Rear half of a toy robot's head, which carries sound, switch and cells. Datum: the head's middle; x sideways, y back, z up, in mm.
- Skin: rounded, 48 high, 22 deep behind the seam at y = 0; ear panels close the sides.
- Front half: four 4 mm bosses end at (±14.3, −7.4, 9) and (±11.5, −9.9, −14.6) and take 2 × 8 screws from behind. Ear tabs 1.6 thick sit on them and must be trapped. Two tongues 1.1 wide, at x = ±5.75, reach back to y = 1.8 with their undersides at z = −20.8.
- Neck: 10 mm ball at (0, 0, −19.9) on a 5 mm stem; soft cup above it, 5.8 square, 3.9 to 7.3 from its centre, held by this half. The stem swings 34° back and 18° to each side.
- Three LR44 cells in a row (each 11.6 × 5.0 to 5.4), two sprung contacts 5.8 wide, with solder tags 2.8 wide that reach forward out of the trough.
- Cell door 21.8 × 14.6, centred at z = −4.5, hooked at the top; M2 screw at z = −14.6 into a 3 × 3 brass insert.
- Speaker 20 × 4; slide switch 8.5 × 3.7 × 3.5, its lever 2 × 1.5 and 3 high, with 2 mm travel up and down.
- Board and plugs reach back to y = −5.3. Four 0.8 mm leads run there from speaker, switch and one contact, and are kept in the middle by a comb on this half.
- 70 N pull on the head. 200,000 yearly.

So many seats in one shell call for injection moulding, and ABS takes heat-staking and a heat-set insert. Nearly everything opens along y: the cavity forms skin, cell bay and screw wells, and the core forms the seats inside. The wall is 1.3 mm.

Four 6.4 mm towers reach forward to the bosses. Their ends hold the ear tabs, and 1.2 mm webs tie the long lower pair to the rest.

The cell trough is 16.8 mm between its ends for a stack of 15 to 16.2 mm. The ends stop the cells before a contact is overbent. Both contacts look alike, and a cell put in backwards can leak. So a + toward positive x and a − toward negative x, 3 mm wide, are sunk into the floor at x = ±5.5: 0.2 mm deep along its middle, and 0.4 mm at the tips of the +, where the floor curves up.

The door over the button cells hangs on its insert. In a hole as wide as the insert, 3 mm, the knurl would find less than 0.05 mm of plastic a side to melt into, and that only through the draft. So the hole is 2.7 mm wide at its mouth and narrows to 2.6, which gives the knurl 0.15 mm a side or more.

The speaker drops into a 20.2 mm seat behind four sound slots 1.3 mm wide. The switch lies in a pocket, and two lugs staked over its back take the push of a thumb.

Around the neck, ribs form half the ball's seat and the whole 5.4 mm pocket of the cup, which grips it. Ledges beside the ball give the front half something to hook over when the head is pulled.

The model, in CadQuery:

```python
"""Head back."""

import math
import cadquery as cq

SIDES = LEFT, RIGHT = 1, -1  # the robot's own sides, along x
DRAFT, DIE_DRAFT, PIN_DRAFT = 1, 2, 0.6  # usual, the switch's well, long ribs and the insert's hole
PLAY = 0.1  # a side, on seats and pilots
NECK_DROP = 19.9
BALL = 8
NECK_BALL = 10
NECK_STEM = 5
CUP_W = 5.8
CUP_MOUTH = 2.8
CUP_BACK = 6.2
CUP_GRIP, BACKSTOP = 0.2, (4.2, 2.6)  # one shell grips the cup so much a side and backs it past the seam, so that cup and ball stay put while it is open
NECK_LIFT = (NECK_BALL - BALL) / 2 + 0.1  # the cup also serves 8 mm balls, from whose centre CUP_MOUTH and CUP_BACK count; over this ball it sits so much higher
NECK_CRADLE_RIB = 1.5
HEAD_SCREW = (2, 8)
TOWER = 6.4
SCREW_WELL = 4.1
SPIGOT = 0.8
SCREW_FLOOR = 1.2
HEAD_BOSS = 4
HEAD = (23.5, 24, 0.4, (2.4, 2.2), (27.8, 2.6, -0.7), (22, 2.1, 2.5))
WALL = 1.3
EAR_SEAM = ((17.2, 30), (17.8, 12), (18.1, 2), (17.8, -4), (16.5, -9), (15, -13.4), (15.5, -16.2), (17.6, -18.7), (23, -22))  # x, z
EAR_TAB_T = 1.6
EAR_LAND = (1.3, 11.2, 15.4, -5)  # thickness, half axes of its opening, lower end
HEAD_SCREWS = ((14.3, -9, 9), (11.5, -11.5, -14.6))  # x, y of the ear's tab, z; each side. Long towers keep the bosses behind the face short
NECK_NOD, NECK_LEAN = 34, 18  # swing of the post in its slot
NECK_LEDGE, NECK_LEDGE_H = -1, 5  # top of the ledges beside the ball, from its centre, and their height
CELL_D, CELL_H, CELLS = 11.6, 5.4, 3  # IEC LR44, 5.0 to 5.4 high
BAY_Y, BAY_Z, BAY_WALL, BAY_END = 12.6, -4.5, 1.2, 0.3  # the ends stop the cells before a tongue is overbent
BAY_FRONT = 4.8
MARK, MARK_X, MARK_DEPTH = (3, 0.8), 5.5, 0.2  # + and − in the floor of the trough: length and width of a stroke
CONTACT_T = 0.2
CONTACT_W = 6
CONTACT_LOW = -8.2
CONTACT_GAP = 1.3
TAG_W = 2.8
BAY_HALF = CELLS * CELL_H / 2 + CONTACT_GAP + CONTACT_T
DOOR_T, DOOR_LAP, DOOR_CORNER, DOOR_SCREW_Z, DOOR_FLOOR, DOOR_BOSS, DOOR_SWING = 1.3, 1.3, 3.5, -14.6, 10.7, 5.6, 0.8
INSERT_D, INSERT_L, INSERT_ROOM, INSERT_HOLE = 3, 3, 1, 2.7  # heat-set insert M2; its knurl melts into the narrower hole
HOOK_W, HOOK_L, HOOK_Y, HOOK_T = 5, 1.2, 19.4, 1.2
SPEAKER_Y, SPEAKER_Z = 5.2, 8.6
GRILLE_SLOTS, GRILLE_PITCH, GRILLE_Z = (14, 14, 12, 8), 2.6, 6.4
SWITCH_AT = (14.2, 11, -2)
LUG_W, LUG_T, LUG_LAP, LUG_HEAD = 3.4, 1.2, 1.3, 1  # a lug at each end of the switch is staked over its back
COMB_PITCH = 2.3
COMB_TOOTH = (1.2, 2)
COMB_Y = 1.4
COMB_Z = -5.5
SPEAKER_D = 20
SWITCH_L = 8.5
SWITCH_W = 3.7
SWITCH_H = 3.5
SWITCH_LEVER_X = 2
SWITCH_LEVER_Y = 1.5
SWITCH_TRAVEL = 2


def tan(angle):
    return math.tan(math.radians(angle))


def sin(angle):
    return math.sin(math.radians(angle))


def cos(angle):
    return math.cos(math.radians(angle))


def superellipse(angle, full):
    """The point at that angle on a unit curve between a circle (full = 2) and a square."""
    reach = (abs(cos(angle)) ** full + abs(sin(angle)) ** full) ** (-1 / full)
    return reach * cos(angle), reach * sin(angle)


def bulb(grow=0):
    """The head's rounded body lofted from side to side, larger all round by grow."""
    wide, high, rise, (full, plan), front, back = HEAD
    sections = []
    for step in range(-7, 8):
        size, along = superellipse(11 * step, full)
        points = []
        for angle in range(-45, 315, 15):
            deep, side, lift = front if 90 <= angle <= 270 else back
            out, up = superellipse(angle, side)
            y = out * (deep + grow) * (1 - abs(along) ** plan) ** (1 / plan)
            points.append(cq.Vector(along * (wide + grow), y, rise * along**2 + size * (up * (high + grow) + lift * abs(out) ** 3)))
        edge = cq.Edge.makeSpline(points, periodic=True, parameters=list(range(len(points) + 1)))
        sections.append(cq.Wire.assembleEdges([edge]))
    return cq.Workplane(obj=cq.Solid.makeLoft(sections))


def cone(at, way, d, length, draft=DRAFT):
    """A round boss or pin, d across at the point and opening along the way."""
    return cq.Workplane(obj=cq.Solid.makeCone(d / 2, d / 2 + length * tan(draft), length, cq.Vector(at), cq.Vector(way)))


def rib(x, z, wide, high, tip, root, draft=DRAFT):
    """A drafted block along y: wide by high at y = tip, and thicker at y = root."""
    more, length = abs(root - tip) * tan(draft), abs(root - tip)
    wedge = cq.Workplane("XY").wedge(wide, length, high, -more, -more, wide + more, high + more, centered=(True, False, True))
    if root < tip:
        wedge = wedge.rotate((0, 0, 0), (1, 0, 0), 180)
    return wedge.translate((x, tip, z))


def turned(profile, at):
    """A body of revolution along y from a closed line of (radius, y), counted from a point."""
    return cq.Workplane("XY", origin=at).polyline(profile).close().revolve(360, (0, 0, 0), (0, 1, 0))


def front_half():
    return rib(0, 0, 120, 120, 0, -60)


def swing_slot(pitch, lean, ball, stem):
    """Room for a stem that hangs from a ball at the origin and swings back and sideways."""
    reach, r = 9, stem / 2 + PLAY
    wide = r / cos(lean) + 0.41 * ball * tan(lean)
    outline = cq.Sketch().rect(2 * reach, 2 * wide + 0.3).vertices().fillet(wide - 0.2)
    sideways = cq.Workplane("ZX", origin=(0, 0, r + 0.1 - reach)).placeSketch(outline).extrude(reach, taper=DRAFT)
    return (
        cq.Workplane("YZ")
        .polyline([
            (-1, 0),
            (r * cos(pitch), r * sin(pitch)),
            (r * cos(pitch) + reach * sin(pitch), r * sin(pitch) - reach * cos(pitch)),
            (reach, -reach),
            (-1, -reach),
        ])
        .close()
        .extrude(reach, both=True)
        .intersect(sideways)
    )


def cradle(wide, thick, draft, lift=0):
    """Ribs that carry a friction cup above a ball at the origin, in a pocket of that width."""
    back = CUP_BACK + lift
    ribs = rib(0, back + thick / 2, wide + 2 * thick - 0.2, thick, 0, 28, draft / 2)
    for x in (-wide / 2 - thick / 2 + 0.1, 0, wide / 2 + thick / 2 - 0.1):
        ribs = ribs.union(rib(x, back / 2 - 0.5, thick, back + 1.8, 0, 28, draft / 2))
    return ribs


def cup_pocket(wide):
    low = CUP_MOUTH - 2 * PLAY
    return rib(0, (low + CUP_BACK) / 2, wide, CUP_BACK - low, CUP_W / 2, -CUP_W)


def ball_seat(ball):
    return cq.Workplane("XY").sphere(ball / 2 + PLAY).rotate((0, 0, 0), (0, 0, 1), 45)


GRIPPED = CUP_W - 2 * CUP_GRIP
HEAD_SCREW_PLACES = [(side * x, y + EAR_TAB_T / 2 + SPIGOT, z) for side in SIDES for x, y, z in HEAD_SCREWS]  # the tops of the bosses


def ear_side(side, gap=0):
    """All that lies beyond the seam between shells and ear panel; it leans by the draft."""
    lean = side * tan(DRAFT)
    outline = (
        cq.Workplane("XZ", origin=(-50 * lean, -50, 0))
        .spline([(side * (x + gap), z) for x, z in EAR_SEAM])
        .lineTo(side * 60, -40)
        .lineTo(side * 60, 30)
        .close()
    )
    face = cq.Face.makeFromWires(outline.val())
    return cq.Workplane(obj=cq.Solid.extrudeLinear(face, cq.Vector(100 * lean, 100, 0)))


def neck_cradle():
    """In the back shell: the ball's seat and the whole pocket of the cup, which reaches past the seam."""
    top, low = CUP_BACK + NECK_LIFT + NECK_CRADLE_RIB, CUP_MOUTH + NECK_LIFT + 0.6
    return (
        cradle(GRIPPED, NECK_CRADLE_RIB, DRAFT, NECK_LIFT)
        .union(rib(0, (top + low) / 2 - 0.1, GRIPPED + 2 * NECK_CRADLE_RIB - 0.4, top - low, -BACKSTOP[1], 0.5, PIN_DRAFT))
        .union(rib(0, NECK_LEDGE - NECK_LEDGE_H / 2, NECK_BALL + 2.4, NECK_LEDGE_H, 0, 20))
        .translate((0, 0, -NECK_DROP))
    )


def neck_room():
    return (
        ball_seat(NECK_BALL)
        .union(swing_slot(NECK_NOD, NECK_LEAN, NECK_BALL, NECK_STEM))
        .union(cup_pocket(GRIPPED).translate((0, 0, NECK_LIFT)))
        .translate((0, 0, -NECK_DROP))
    )


def ear_lands():
    """They blunt the shell's edges beside the ear panels, above the lower screws."""
    thick, deep, high, low = EAR_LAND
    return (
        ear_side(LEFT, -thick)
        .union(ear_side(RIGHT, -thick))
        .cut(cq.Workplane("YZ").ellipse(deep, high).extrude(70, both=True))
        .cut(rib(0, low - 20, 140, 40, 55, -55, DRAFT / 2))
    )


def screw_well(at, screw, floor, well=SCREW_WELL, deep=20):
    """The recess of a screw's head, open to the back, and the clearance hole through its floor."""
    r = screw[0] / 2 + PLAY
    return turned([(0, -floor - 0.5), (r, -floor - 0.5), (r, 0), (well / 2, 0), (well / 2 + deep * tan(DRAFT), deep), (0, deep)], at)


def bay(grow):
    """The trough of the cells, open to the back."""
    r, half = CELL_D / 2 + 0.2 + grow, CELLS * CELL_H / 2 + BAY_END + grow
    ends = [(BAY_Y - r * sin(DRAFT), BAY_Z + s * r * cos(DRAFT)) for s in (1, -1)]
    mouth = [(y + 14, z + s * 14 * tan(DRAFT)) for (y, z), s in zip(ends, (1, -1))]
    trough = (
        cq.Workplane("YZ")
        .moveTo(*ends[0])
        .threePointArc((BAY_Y - r, BAY_Z), ends[1])
        .lineTo(*mouth[1])
        .lineTo(*mouth[0])
        .close()
        .extrude(half + 2, both=True)
        .intersect(rib(0, BAY_Z, 2 * half, 20, BAY_Y - r - 0.5, 30))
    )
    for side in SIDES:  # channels of the contacts
        trough = trough.union(rib(side * (BAY_HALF - 1), BAY_Z, 2 + 2 * grow, CONTACT_W + 2 * grow, BAY_Y + CONTACT_LOW - grow, 26))
    return trough


def door_outline(grow):
    """The door grown to its recess, which is longer below so that the door can swing."""
    start, end = 8, 26
    lug = DOOR_BOSS - 0.3 + 2 * grow
    return (
        cq.Workplane("ZX", origin=(0, start, BAY_Z - DOOR_SWING / 2))
        .rect(CELL_D + 0.4 + DOOR_SWING + 2 * (DOOR_LAP + grow), 2 * (BAY_HALF + DOOR_LAP + grow))
        .extrude(end - start)
        .edges("|Y")
        .fillet(DOOR_CORNER + grow)
        .union(cq.Workplane("ZX", origin=(0, start, DOOR_SCREW_Z + 2)).slot2D(4 + lug, lug).extrude(end - start))
    )


def door_boss(grow):
    """Room for the door's screw lug, down to its flat seat."""
    floor, wide = DOOR_FLOOR - max(grow - PLAY, 0), DOOR_BOSS + 2 * grow
    return (
        cq.Workplane("ZX", origin=(0, floor, DOOR_SCREW_Z - DOOR_SWING))
        .slot2D(2 * DOOR_SWING + wide, wide)
        .extrude(22 - floor, taper=-DRAFT)
    )


DOOR_TOP = BAY_Z + CELL_D / 2 + 0.2 + DOOR_LAP


def hook_notch():
    return rib(0, DOOR_TOP - 1.5, HOOK_W + 0.6, 3.2, HOOK_Y - HOOK_T - 0.8, 26)


def hook_pocket():
    return rib(0, DOOR_TOP + 0.9, HOOK_W + 0.6, HOOK_L + 0.6, HOOK_Y + PLAY, 10)


def switch_well():
    x, y, z = SWITCH_AT
    return rib(x, z, 4, 7.4, y + SWITCH_H + BAY_WALL, 24, DIE_DRAFT)


def head_back_fittings():
    """Cell bay, speaker seat, switch seat, neck cradle, comb and screw towers inside the back shell."""
    x, y, z = SWITCH_AT
    fittings = (
        cone((0, SPEAKER_Y - 2, SPEAKER_Z), (0, 1, 0), SPEAKER_D + 2 * (WALL + PLAY), 20)
        .cut(cone((0, 24, SPEAKER_Z), (0, -1, 0), SPEAKER_D - 2.6, 22))
        .union(ear_lands().cut(front_half()))
        .union(neck_cradle())
        .union(bay(BAY_WALL))
        .union(rib(0, BAY_Z, 2 * BAY_HALF - 2, CONTACT_W + 2, BAY_FRONT, 10))
    )
    for k in range(-2, 3):
        fittings = fittings.union(rib(k * COMB_PITCH, COMB_Z, *COMB_TOOTH, COMB_Y, BAY_FRONT + 0.5, DRAFT / 2))
    fittings = (
        fittings
        .union(door_outline(BAY_WALL).cut(bulb(-DOOR_T - BAY_WALL)))  # ledge under the door
        .union(door_boss(BAY_WALL))
        .union(rib(0, DOOR_SCREW_Z, 2 * INSERT_D, 2 * INSERT_D - 0.4, DOOR_FLOOR - INSERT_L - INSERT_ROOM - 1, DOOR_FLOOR))  # boss of the insert
        .union(rib(x - 0.15, z, SWITCH_W + 3, SWITCH_L + 3, y + 1, 24))
    )
    for sx, sy, sz in HEAD_SCREW_PLACES:
        fittings = fittings.union(cone((sx, sy - SPIGOT, sz), (0, 1, 0), TOWER, 34))
    sx, _, sz = HEAD_SCREWS[1]
    for side in SIDES:  # webs tie the lower towers to the cradle and to the bay
        fittings = fittings.union(rib(side * (sx + CUP_W / 2) / 2, sz, sx - CUP_W / 2 - 1, BAY_WALL, 0.5, 24, PIN_DRAFT))
        fittings = fittings.union(rib(side * (BAY_HALF + 0.4), sz + TOWER / 2 + 1, BAY_WALL, 5, BAY_FRONT - 1, 24, PIN_DRAFT))
    return fittings.intersect(bulb(-WALL / 2))


def head_back_recesses():
    """What is sunk into the back shell from outside."""
    recesses = [bay(0), door_outline(PLAY).cut(bulb(-DOOR_T)), door_boss(PLAY), hook_notch(), switch_well()]
    recesses.append(cone((0, DOOR_FLOOR + 0.1, DOOR_SCREW_Z), (0, -1, 0), INSERT_HOLE, INSERT_L + INSERT_ROOM, -PIN_DRAFT))
    low = BAY_Y - CELL_D / 2 - 0.2 - MARK_DEPTH
    recesses += [rib(side * MARK_X, BAY_Z, *MARK, low, BAY_Y) for side in SIDES]  # the cells' polarity: a level stroke at each end
    recesses.append(rib(LEFT * MARK_X, BAY_Z, *MARK[::-1], low, BAY_Y))  # and an upright one, for the +
    return recesses + [screw_well((x, y + SCREW_FLOOR, z), HEAD_SCREW, SCREW_FLOOR, deep=30) for x, y, z in HEAD_SCREW_PLACES]


def switch_lugs():
    """Staked: their ends lie over the back of the switch."""
    x, y, z = SWITCH_AT
    length = 1.5 + LUG_HEAD
    lugs = cq.Workplane("XY")
    for end in (1, -1):
        middle = z + end * (SWITCH_L / 2 + 1.5 * PLAY + LUG_T / 2)
        lugs = lugs.union(cq.Workplane("XY").box(LUG_W, length, LUG_T).translate((x, y + 1.5 - length / 2, middle)))
        lugs = lugs.union(cq.Workplane("XY").box(LUG_W, LUG_HEAD, LUG_T + LUG_LAP).translate((x, y - LUG_HEAD / 2, middle - end * LUG_LAP / 2)))
    return lugs


x, y, z = SWITCH_AT
r = HEAD_BOSS / 2 + PLAY / 2
shell = bulb().cut(bulb(-WALL)).cut(front_half()).union(head_back_fittings())
for recess in (*head_back_recesses(), hook_pocket(), ear_side(LEFT), ear_side(RIGHT), neck_room()):
    shell = shell.cut(recess)
for at in HEAD_SCREW_PLACES:  # sockets for the bosses
    shell = shell.cut(turned([(0, -SPIGOT - 0.2), (r + 0.5, -SPIGOT - 0.2), (r, 0.3 - SPIGOT), (r, 0), (0, 0)], at))
shell = (
    shell
    .cut(cone((0, SPEAKER_Y, SPEAKER_Z), (0, -1, 0), SPEAKER_D + 2 * PLAY, 2.5))
    .cut(rib(x, z, SWITCH_W + 2 * PLAY, SWITCH_L + 2 * PLAY, y + SWITCH_H, y))
    .cut(rib(x, z, SWITCH_LEVER_Y + 1, SWITCH_LEVER_X + SWITCH_TRAVEL + 1, y + SWITCH_H + 1.5, y))
)
for side in SIDES:  # slots of the solder tags
    shell = shell.cut(rib(side * (BAY_HALF - CONTACT_GAP / 2 + PLAY / 2), BAY_Z, CONTACT_GAP, TAG_W + 0.3, BAY_Y + CONTACT_LOW + 0.5, 2))
shell = shell.union(switch_lugs())
for row, length in enumerate(GRILLE_SLOTS):  # sound slots
    shell = shell.cut(cq.Workplane("XZ", origin=(0, 12, GRILLE_Z + row * GRILLE_PITCH)).slot2D(length, 1.3).extrude(-12))

result = shell
```
